A status lamp in the tail tells the drone's pilot, standing behind it, what the flight controller is doing. It needs a window that lets the light out and keeps spray off the lamp.

The lamp's head is 12 mm across and stands 3.5 mm out of a flat plastic wall. From the lamp's centre the flat reaches 12 mm up, to the canopy's joint, 12 mm down, to the moulding's parting line, where the wall turns by 1.2 degrees, and more than 30 mm to each side. The lamp gives off 0.5 W. The window has to stay on without screws, since nothing behind the wall is free to take them. It is hosed down daily and will be knocked in the van. Yearly need: 3,000.

With no screws allowed, the lens is a shallow cup glued by its rim. Clear polycarbonate passes the light and survives knocks in the van, and moulding gives the clear faces directly.

The cup is 18 mm high, which keeps it 3 mm below the canopy's joint, and 33 mm wide at its widest, which lengthens the glue line. The width doesn't broaden the light: through clear faces the pilot sees the lamp's own head, 12 mm across. The cup stands 7 mm off the wall. The room inside is 5.2 mm deep and leaves 1.7 mm over the lamp's head.

Rim and front are both 1.8 mm thick, so the part cools evenly, and the rim gives a glue line all the way round. The sides lean 10 degrees, which frees the part from a mould without slides and sheds water. The outer front edge is rounded by 1.2 mm.

CAD program (build123d, mm):

```python
"""Tail lens. The origin is on the wall at the lamp's centre; y points up and z out of the wall."""

import math
from build123d import *

Z = Vector(0, 0, 1)
CUT = Mode.SUBTRACT


def outline(points, radius=0):
    """A face through corners (x, y) or (x, y, radius)."""
    corners, ends = [Vector(p[0], p[1]) for p in points], []
    for k, (c, p) in enumerate(zip(corners, points)):
        r = p[2] if len(p) > 2 else radius
        a, b = (corners[k - 1] - c).normalized(), (corners[(k + 1) % len(corners)] - c).normalized()
        half = math.radians(a.get_angle(b)) / 2
        ends.append((c + a * (r / math.tan(half)), c + (a + b).normalized() * (r / math.sin(half) - r), c + b * (r / math.tan(half))) if r else (c,))
    edges = []
    for last, this in zip(ends[-1:] + ends, ends):
        if (last[-1] - this[0]).length > 1e-6:
            edges.append(Edge.make_line(last[-1], this[0]))
        if len(this) > 1:
            edges.append(Edge.make_three_point_arc(*this))
    face = Face(Wire(edges))
    return face if face.normal_at().Z > 0 else -face


def both_sides(half):
    """Corners of the right half, followed by their mirror images."""
    return [*half, *((-p[0], *p[1:]) for p in reversed(half) if p[0])]


def inset(points, by):
    """The corners of an outline whose sides have moved inward."""
    turn = math.copysign(1, sum(a[0] * b[1] - a[1] * b[0] for a, b in zip(points, [*points[1:], points[0]])))
    corners, moved = [Vector(p[0], p[1]) for p in points], []
    for k, c in enumerate(corners):
        a, b = (Z.cross(v).normalized() * turn for v in (c - corners[k - 1], corners[(k + 1) % len(corners)] - c))
        moved.append(tuple(c + (a + b) * (by / (1 + a.dot(b))))[:2])
    return moved


def prism(plane, face, depth, draft=0):
    """An extrusion whose walls lean in by the draft, or out if that is negative."""
    way = plane.z_dir * math.copysign(1, depth)
    solid = Solid.extrude(plane * face, way * abs(depth))
    if draft:
        walls = [f for f in solid.faces() if abs(f.normal_at().dot(way)) < 0.01]
        solid = solid.draft(walls, Plane(plane.origin, z_dir=way), draft)
    return solid


def pad(plane, face, depth, draft=0, both=False, mode=Mode.ADD):
    solid = prism(plane, face, depth, draft)
    add(solid.fuse(prism(plane, face, -depth, draft)) if both else solid, mode=mode)


def pocket(plane, face, depth, draft=0, both=False):
    pad(plane, face, depth, draft, both, CUT)


def level(z):
    return Plane.XY.offset(z)


rim = both_sides(((11, -9), (17, 4), (14, 9)))
with BuildPart() as lens:
    pad(level(0), outline(rim, 3), 7, 10)
    fillet(lens.edges().group_by(Axis.Z)[-1], 1.2)
    pocket(level(0), outline(inset(rim, 1.8), 1.5), 5.2, 10)

result = lens.part
```
